In 12 kV, 630 A switchgear this piece joins a fuse or bar to a cable and is also the fixed contact of the earthing switch; an M12 bolt holds it, under the fuse clip or bar, to the flat top of a post insulator, and a second M12 bolt 100 mm lower takes the cable lug. Measured from the upper bolt on the insulator's face, a sprung copper fork swings up in the plane 22 mm to the left and closes 40 mm below the bolt, with its tips 48 mm in front of that face, its gap set to 5 mm and its bevelled mouth 8.5 mm wide. Three of each substation's twelve hang upside down, with a busbar for the lug and a fork sloping 35° that enters over the opposite edge; all must carry 20 kA for 1 s, and 480 are needed a year.

Two jobs meet here: a bolted through-joint and a blade that a sprung fork can find from either edge. I cut one piece from 6 mm copper and fold the tongue out of it, so there is no joint between them, and silver-plate it for the contact faces.

The pad is 50 mm wide. Folded up at its left edge, the tongue has its middle plane 22 mm from the bolt. It reaches 75 mm from the insulator, so the fork laps it by 75 - 48 = 27 mm. The notch that frees the tongue leaves a neck of 32 x 6 mm: 630 / 192 = 3.3 A/mm², and 104 A/mm² during the fault.

Both long edges of the tongue thin at 8° a side over 8 mm, down to 3.75 mm. They slip into the 5 mm gap before they spread the fingers. Tapering both edges lets the same piece hang either way up.

The model, in build123d:

```python
"""Cable terminal."""

import math
from build123d import *

SIDES = (-1, 1)
BAR_HOLE = 13
SIDE_H = 1700
RELAY_SIDE_H = 1850
INSULATOR_H = 130
INSULATOR_ROW = 210
BAR_W = 50
BAR_END = 18
CONTACT_T, BAR_R, TONGUE_OUT, TONGUE_DOWN, TONGUE_H, LUG_DOWN = 6, 9, 60, 40, 40, 100
TONGUE_X = (CONTACT_T - BAR_W) / 2  # tongues and blades stand at one edge of each pole
PAD_Y = -INSULATOR_H - CONTACT_T
BLADE_W = 30
FUSE_BODY = 292
FUSE_CAP = (45, 33)
FUSE_PITCH = FUSE_BODY + FUSE_CAP[1]
TONGUE_TAPER, TONGUE_TAPER_ANGLE, TONGUE_TAPER_YS = 8, 8, (-80, -40)  # spreads the fork with 120 N: 105 MPa in its root, 140 N at the knob
SWITCH_Z = 1270
BREAKER_Z = 880
BUS_ISOLATOR_Z = SWITCH_Z + RELAY_SIDE_H - SIDE_H
VT_ISOLATOR_Z = BUS_ISOLATOR_Z - LUG_DOWN
CUT = Mode.SUBTRACT
AXES = {"x": (Plane.YZ, Vector(1, 0, 0)), "y": (Plane.XZ, Vector(0, 1, 0)), "z": (Plane.XY, Vector(0, 0, 1))}


def about(size, middle=0):
    return middle - size / 2, middle + size / 2


def grid(us, vs):
    return [(u, v) for u in us for v in vs]


def slab(sketch, axis, span, mode=Mode.ADD):
    """Extrudes a sketch, drawn on the other two axes, over a span of this one."""
    plane, way = AXES[axis]
    extrude(Pos(way * min(span)) * plane.location * sketch, abs(span[1] - span[0]), dir=way, mode=mode)


def boss(d, axis, span, spots=((0, 0),), mode=Mode.ADD):
    with BuildSketch() as discs:
        with Locations(*spots):
            Circle(d / 2)
    slab(discs.sketch, axis, span, mode)


def drill(d, axis, span, spots=((0, 0),)):
    boss(d, axis, span, spots, CUT)


def oblong(w, h, r=0, spots=((0, 0),)):
    with BuildSketch() as shape:
        with Locations(*spots):
            if 2 * r >= min(w, h):
                SlotOverall(max(w, h), min(w, h), rotation=90 * (h > w))
            elif r:
                RectangleRounded(w, h, r)
            else:
                Rectangle(w, h)
    return shape.sketch


def outline(points, r=0):
    with BuildSketch() as shape:
        Polygon(*points, align=None)
        if r:
            fillet(shape.vertices(), r)
    return shape.sketch


def folded(points, t, r=None):
    """The section of a strip of thickness t whose middle runs through points, bent to an inside radius r."""
    path, middle = [Vector(*p) for p in points], (r or t) + t / 2
    ways = [(b - a).normalized() for a, b in zip(path, path[1:])]
    lefts = [Vector(-w.Y, w.X) for w in ways]
    with BuildSketch() as section:
        with BuildLine():
            for off in about(t):
                last = path[0] + lefts[0] * off
                for k, corner in enumerate(path[1:-1]):
                    turn = math.atan2(ways[k].cross(ways[k + 1]).Z, ways[k].dot(ways[k + 1]))
                    radius = math.copysign(middle, turn)
                    centre = corner - ways[k] * radius * math.tan(turn / 2) + lefts[k] * radius
                    arc = [centre + n * (off - radius) for n in (lefts[k], (lefts[k] + lefts[k + 1]).normalized(), lefts[k + 1])]
                    Line(last, arc[0])
                    ThreePointArc(*arc)
                    last = arc[2]
                Line(last, path[-1] + lefts[-1] * off)
            for k in (0, -1):
                Line(path[k] - lefts[k] * t / 2, path[k] + lefts[k] * t / 2)
        make_face()
    return section.sketch


VT_TERMINAL_Z = VT_ISOLATOR_Z - INSULATOR_ROW


def contact(down=0, trim=0):
    """A copper angle that is bolted at the origin, with a tongue for the blades folded up from one edge, and a second hole further down."""
    foot, (low, high), root = (-CONTACT_T, 0), about(TONGUE_H, -TONGUE_DOWN), TONGUE_X + CONTACT_T + BAR_R
    low += trim
    bottom = -down - BAR_END if down else low
    with BuildPart() as piece:
        slab(oblong(BAR_W, BAR_END - bottom, 6, [(0, (BAR_END + bottom) / 2)]), "y", foot)
        slab(oblong(BAR_W, TONGUE_H + 2 * CONTACT_T, 2, [(root - BAR_W / 2, -TONGUE_DOWN)]), "y", foot, CUT)
        slab(folded([(root, -CONTACT_T / 2), (TONGUE_X, -CONTACT_T / 2), (TONGUE_X, -TONGUE_OUT - BLADE_W / 2)], CONTACT_T, BAR_R), "z", (low, high))
        fillet(piece.edges().filter_by(Axis.X).group_by(Axis.Y)[0], 4)
        drill(BAR_HOLE, "y", foot, grid([0], sorted({-down, 0})))
    return piece.part


VT_PAD = (PAD_Y, VT_TERMINAL_Z - LUG_DOWN - FUSE_PITCH)
TERMINAL_TAILS = {"Cable terminal": LUG_DOWN, "Line terminal": 0, "Breaker terminal": BUS_ISOLATOR_Z - INSULATOR_ROW - BREAKER_Z, "VT terminal": VT_TERMINAL_Z - VT_PAD[1]}
name = "Cable terminal"

depth = TONGUE_TAPER * math.tan(math.radians(TONGUE_TAPER_ANGLE))
corner = [(CONTACT_T / 2 - x, TONGUE_H / 2 - z) for x, z in ((0, TONGUE_TAPER), (0, 0), (depth, 0))]
with BuildPart() as terminal:
    add(contact(TERMINAL_TAILS[name]))
    for face, edge in grid(SIDES, SIDES):
        slab(outline([(TONGUE_X + face * x, edge * z - TONGUE_DOWN) for x, z in corner][:: face * edge]), "y", TONGUE_TAPER_YS, CUT)

result = terminal.part
```
